- Closes the hub of an underwater thruster on the side away from the propeller, and smooths the water's way round it.
- Datum: the end face of the hub's skirt; depths run into the hub, mm.
- Skirt: 30.2 across outside, 27 bore at the face.
- Two catches inside the skirt, 5 wide, slope inward from the face and leave 25.9 between them from depth 0.8 to 1.2.
- Two M3 screw heads, 5.6 across and 17 apart, come out to depth 3.4; a shaft end lies at depth 5.4.
- Two notches in the skirt's edge, 6 x 1, take a blade.
- Water load: about 3 N. It must come off for service and go back on.
- Six per vehicle, 12,000 a year; fresh and salt water.

With only 3 N to hold, a snap fit is enough and saves a screw. The cone is a PC-ABS moulding: a dome 9 mm high that meets the skirt at its own diameter, about 2 mm thick at the tip, on a short neck that enters the hub.

The neck carries a bead 26.5 mm across, which passes the 25.9 mm between the catches and sits 0.3 mm behind each. Its back is a 20 degree ramp, so a blade in the skirt's notches brings it off without breaking the catches; I estimate 70 N. Behind the bead the neck is about 1 mm thick and 23.5 mm inside, which clears the screw heads, 22.6 mm over both. The undercut behind the bead needs two slides in the mould. A fine line, 0.6 mm wide, crosses the dome.

CAD program (build123d, mm):

```python
"""Nose cone. A cap over the motor's screws and the shaft's end. It snaps 0.3 behind two lugs in the hub's skirt; its 20 degree ramp lets go at about 70 N.

z rises into the hub. The skirt's end face lies at z = -8, so a depth is z + 8; the dome's tip points down, to z = -17.
"""

import math
from build123d import *

HUB_R = 15.2
SKIRT_Z = -8
CONE_TIP = -17
CONE_SEAT_D, CONE_SEAT_L, CONE_LUG = 26.9, 3.6, (5, 1.2, 0.5)  # the lugs that hold the nose cone: width, height, reach
CONE_SEAM = (0.6, 0.25)  # the line across its dome: width, depth


def outline(points, plane=Plane.XZ):
    """A face through (u, v); a third number is the radius of an arc that ends there, positive if it turns left."""
    edges = []
    for a, b in zip(points, [*points[1:], points[0][:2]]):
        p, q = Vector(*a[:2]), Vector(*b[:2])
        if len(b) > 2:
            bulge = math.copysign(abs(b[2]) - math.sqrt(b[2] ** 2 - (q - p).length ** 2 / 4), b[2])
            edges.append(Edge.make_three_point_arc(p, (p + q) / 2 + (q - p).normalized().cross(Vector(0, 0, 1)) * bulge, q))
        else:
            edges.append(Edge.make_line(p, q))
    return Face(Wire(edges)).moved(plane.location)


def cap_radius(r, rise):
    """The radius of a sphere whose cap is 2 r across and that high."""
    return (r * r + rise * rise) / (2 * rise)


bead, neck, catch = CONE_SEAT_D / 2 - 0.2, CONE_SEAT_D / 2 - CONE_LUG[2] - 0.1, SKIRT_Z + CONE_LUG[1]
mouth, rise, (width, depth) = SKIRT_Z + CONE_SEAT_L, SKIRT_Z - CONE_TIP, CONE_SEAM
radius = cap_radius(HUB_R - 0.2, rise - 0.7)
with BuildPart() as cone:
    revolve(outline([(0, CONE_TIP), (HUB_R - 0.2, SKIRT_Z - 0.7, radius), (HUB_R - 0.12, SKIRT_Z),
                     (neck, SKIRT_Z), (neck, catch - 0.2), (bead, catch + 0.9), (bead, catch + 1.1),
                     (neck - 0.1, mouth), (neck - 1.1, mouth), (neck - 1.2, SKIRT_Z - 1.2),
                     (0, CONE_TIP + 2, -cap_radius(neck - 1.2, rise - 3.2))]).rotate(Axis.Z, 45), Axis.Z)
    with BuildSketch(Plane.YZ):
        with Locations((0, CONE_TIP + radius)):
            Circle(radius + 1)
            Circle(radius - depth, mode=Mode.SUBTRACT)
        with Locations((0, SKIRT_Z)):
            Rectangle(4 * HUB_R, 2 * rise, align=(Align.CENTER, Align.MAX), mode=Mode.INTERSECT)
    extrude(amount=width / 2, both=True, mode=Mode.SUBTRACT)

result = cone.part
```
